When a transformer is hoisted by the clamps of its upper yoke, ties must carry the pull past the coils to the lower clamps, up to 800 N on one tie; they also resist the coils' thrust in a short circuit and earth the upper clamps. Four are used per transformer, 8,000 a year, on the front and rear of the outer legs, each between two clamp bolts in 10 mm sleeves at z ±140 mm from its middle. Along the leg it lies on 0.5 mm insulating paper, in a space 28 mm wide between wedges and 2.5 mm deep below the coil, at up to about 165 °C; at the bolts the clamps press it down, beside packings 2 mm thick that lie directly on the core.

The tie has to be strong in very little depth, and it must conduct. Steel strip does both. The packings are 2 mm thick and the paper takes 0.5 mm, so a 1.5 mm plate lies flush with them and the clamp grips both.

At 25 mm wide it leaves 1.5 mm to the wedge on each side. The weakest section is at a bolt hole: 800 N over (25 - 10.5) x 1.5 = 21.8 mm² is 37 MPa, low for any sheet steel. The short-circuit thrust is still to be tested.

The plate is 310 mm long, so 15 mm remains beyond each hole's centre. The holes are 10.5 mm, to pass the sleeves.

It is laser cut from galvanised sheet, whose zinc keeps the contact with the clamps free of rust without a further coating. The edges are brushed and the corners rounded to 3 mm, since the plate lies on paper.

CAD program (CadQuery, mm):

```python
"""Tie plate. Runs inside the coil. It earths the upper clamp, and carries the lift and the thrust of the coils to the lower one.

Drawn lying flat: its length, which stands along z in the transformer, runs along y here. Origin: the middle of the face toward the leg.
"""

import cadquery as cq

LEG_W = 60
WINDOW_H = 220
TIE_W, TIE_T, TIE_END, TIE_R = 25, 1.5, 15, 3
SLEEVE_HOLE = 10.5
YOKE_RISE = (WINDOW_H + LEG_W) / 2
rim = 0
thick = TIE_T

result = (
    cq.Workplane("XY")
    .rect(TIE_W + 2 * rim, 2 * (YOKE_RISE + TIE_END + rim))
    .extrude(thick)
    .edges("|Z")
    .fillet(TIE_R + rim)
    .faces(">Z")
    .workplane(origin=(0, 0, thick))
    .pushPoints([(0, -YOKE_RISE), (0, YOKE_RISE)])
    .hole(SLEEVE_HOLE)
)
```
